This beam squeezes a transformer's bottom yoke from behind and carries half the weight of three coils. 300 a year, indoors.

Datum: mid-length, the face toward the yoke, the underside. Pairs are (along, up), in mm.

1. M16 cross bolts at (±708, 35 and 111); a 16 mm sleeve at (0, 87).
2. Pins are welded on at (±520, 87), located by pegs 7.9 × 4. A third, at (0, 87), is bored 17 mm for the sleeve and located by a mandrel.
3. M12 jack screws at (±260, 54) push 4 kN each.
4. Below: supports on M12 at ±392 and ±428, and a fan shelf hung on M10 at ±622, all 35 out.
5. Coil blocks stand 140 up, with 12 mm pegs at ±144.6, ±375.4 and ±664.6, 27.4 out; 4.1 kN each when hot. M12 earth bolt at −780, 40 out.
6. Left end: 14 mm grommet at (−763, 73); M8 at (−763, 41 and 105); M6 at (−660, 58), (−560, 97) and (−559, 42 and 66).

Everything sits either on an upright face or on a ledge above or below it, which is a channel's shape. I saw 1,600 mm of S235 channel, 140 × 60 × 10 mm, and drill it. It has to be ordered with square roots and 10 mm all round: common rolled channel of 140 × 60 mm has a 7 mm web and filleted roots. A welded beam would give the same faces with more work. A folded one would have round roots, and the upper cross bolts' washers, 4 mm from the flange, would ride on them.

The flanges point away from the yoke, so the web lies flat toward the pins and spanners reach the bolts. Their 60 mm width leaves room round the M12 bolts, 35 mm out. A coil block's 4.1 kN acts 17.4 mm from the web's outer face. Over a 60 mm strip of flange that is 71 N·m on 1,000 mm³, or 71 MPa.

The 10 mm web is thick enough to tap, so jack screws, clips and brackets screw straight into it. Peg holes are 13 mm for 12 mm pegs. The two outer pins get blind holes, 8 mm wide and 5 mm deep, and the sleeve a 17.5 mm clearance hole.

The part in CadQuery (millimetres):

```python
"""Lower rear clamp.

The solid's z = 0 is at half its height, 70 over the brief's underside.
Heights in the lists of holes are over the transformer's floor, where the underside is at 146.
Reaches are from the core's middle, where the face toward the yoke is at 145.
"""

from math import cos, radians, sin, tan
import cadquery as cq

CLEAR = {3: 3.4, 4: 4.5, 5: 5.5, 6: 6.6, 8: 9, 10: 11, 12: 13.5, 16: 17.5}  # clearance holes
DRILL_POINT = 118
CROSS_M = 16
PEDESTAL_M = 12
HANGER_M = 10
EARTH_M = 12
JACK_M = 12
BRACKET_M = 8
CLIP_M = 6
PITCH = 520
LIMBS_X = (-PITCH, 0, PITCH)
LOWER_YOKE_Z, UPPER_YOKE_Z = 200, 1220
TIE_END = 33
TIE_PINS_Z = (LOWER_YOKE_Z + TIE_END, UPPER_YOKE_Z - TIE_END)
PILOT_HOLE = (8, 5)
CLAMP_L, CLAMP_H, CLAMP_W, CLAMP_T = 1600, 140, 60, 10  # the stock channel has no fillets at its flanges' roots
WEB_IN = 145
FLANGE_Y = 180
LOWER_Z = 216
CROSS_X = 708
LOWER_BOLTS_Z = (181, 257)
CENTRE_SLEEVE = (16, 13)
LOWER_JACK_X = PITCH / 2
EARTH_BAR_X = -780
EARTH_BAR_W = 40
EARTH_BAR_Y = (165, 260)
EARTH_BAR_BOLT_Y = EARTH_BAR_Y[0] + EARTH_BAR_W / 2
GAUGE = 820
PEDESTAL_BOLT_X = 18
HANGER_X = 622
BLOCK_AT = 40
PEG_D = 12
PEG_PLAY = 1
SCREW_R = 225
SCREW_DX, SCREW_Y = SCREW_R * sin(radians(BLOCK_AT)), SCREW_R * cos(radians(BLOCK_AT))
FAN_BOX_Z = 219
BRACKET_BOLT_Z = 32
GLAND_X = -763
GROMMET_HOLE = 14
FAN_SOCKET_X = 540
FAN_SOCKET_Z = 200
SOCKET_BOLT_X = 19
SOCKET_BOLT_Z = 12
CLIP_REACH = 15
CLIP_X0 = -560
END_CLIP_X = -660
CABLE_Z = 258
REAR_CLIPS = [(END_CLIP_X, FAN_BOX_Z), (CLIP_X0, CABLE_Z)]
SIDES = (-1, 1)


def drill(body, plane, holes, depth):
    """Holes (x, y, d) in the body, from a workplane on one of its faces."""
    for x, y, d in holes:
        body = body.copyWorkplane(plane).moveTo(x, y).circle(d / 2).cutBlind(depth)
    return body


def point_length(d):
    return d / 2 / tan(radians(DRILL_POINT / 2))


def pilot_drill(d, depth):
    """A hole that ends in the drill's point, under its depth."""
    return (
        cq.Workplane("XY")
        .polyline([(0, 0), (d / 2, 0), (d / 2, depth), (0, depth + point_length(d))])
        .close()
        .revolve(360, (0, 0), (0, 1))
    )


SCREWS_X = [x + s * SCREW_DX for x in LIMBS_X for s in SIDES]
PEDESTAL_BOLTS_X = [s * GAUGE / 2 + i * PEDESTAL_BOLT_X for s in SIDES for i in SIDES]
LOWER_JACKS = [(s * LOWER_JACK_X, LOWER_YOKE_Z) for s in SIDES]

# holes in the web are (x, z, d)
web = [(s * CROSS_X, z, CLEAR[CROSS_M]) for s in SIDES for z in LOWER_BOLTS_Z]
# for a fan cable's grommet, clips and socket bracket
web += [(GLAND_X, FAN_BOX_Z, GROMMET_HOLE)]
web += [(x, z - CLIP_REACH, CLIP_M) for x, z in REAR_CLIPS]
web += [(-(FAN_SOCKET_X + SOCKET_BOLT_X), FAN_SOCKET_Z + s * SOCKET_BOLT_Z, CLIP_M) for s in SIDES]
web += [(GLAND_X, FAN_BOX_Z + s * BRACKET_BOLT_Z, BRACKET_M) for s in SIDES]
web += [(0, TIE_PINS_Z[0], CLEAR[CENTRE_SLEEVE[0]])]
web += [(x, z, JACK_M) for x, z in LOWER_JACKS]

# holes in the flanges are (x, reach, d)
EARTH_BAR_HOLE = [(EARTH_BAR_X, EARTH_BAR_BOLT_Y, CLEAR[EARTH_M])]
PEG_HOLES = [(x, SCREW_Y, PEG_D + PEG_PLAY) for x in SCREWS_X]
BASE_HOLES = [(x, FLANGE_Y, CLEAR[PEDESTAL_M]) for x in PEDESTAL_BOLTS_X] + [(s * HANGER_X, FLANGE_Y, CLEAR[HANGER_M]) for s in SIDES]

# a channel with its back on y = 0 and its flanges toward +y
channel = (
    cq.Workplane("XY")
    .box(CLAMP_L, CLAMP_W, CLAMP_H, centered=(True, False, True))
    .cut(
        cq.Workplane("XY", origin=(0, CLAMP_T, 0))
        .box(CLAMP_L, CLAMP_W, CLAMP_H - 2 * CLAMP_T, centered=(True, False, True))
    )
)

back = cq.Workplane("XZ", origin=(0, 0, -LOWER_Z))
bottom = cq.Workplane("XY", origin=(0, -WEB_IN, -CLAMP_H / 2))
top = cq.Workplane("XY", origin=(0, -WEB_IN, CLAMP_H / 2))

channel = drill(channel, back, web, -CLAMP_T)
for x in LIMBS_X[::2]:
    channel = channel.cut(pilot_drill(*PILOT_HOLE).translate((x, 0, TIE_PINS_Z[0] - LOWER_Z)))
channel = drill(channel, bottom, BASE_HOLES, CLAMP_T)
channel = drill(channel, top, PEG_HOLES + EARTH_BAR_HOLE, -CLAMP_T)

result = channel
```
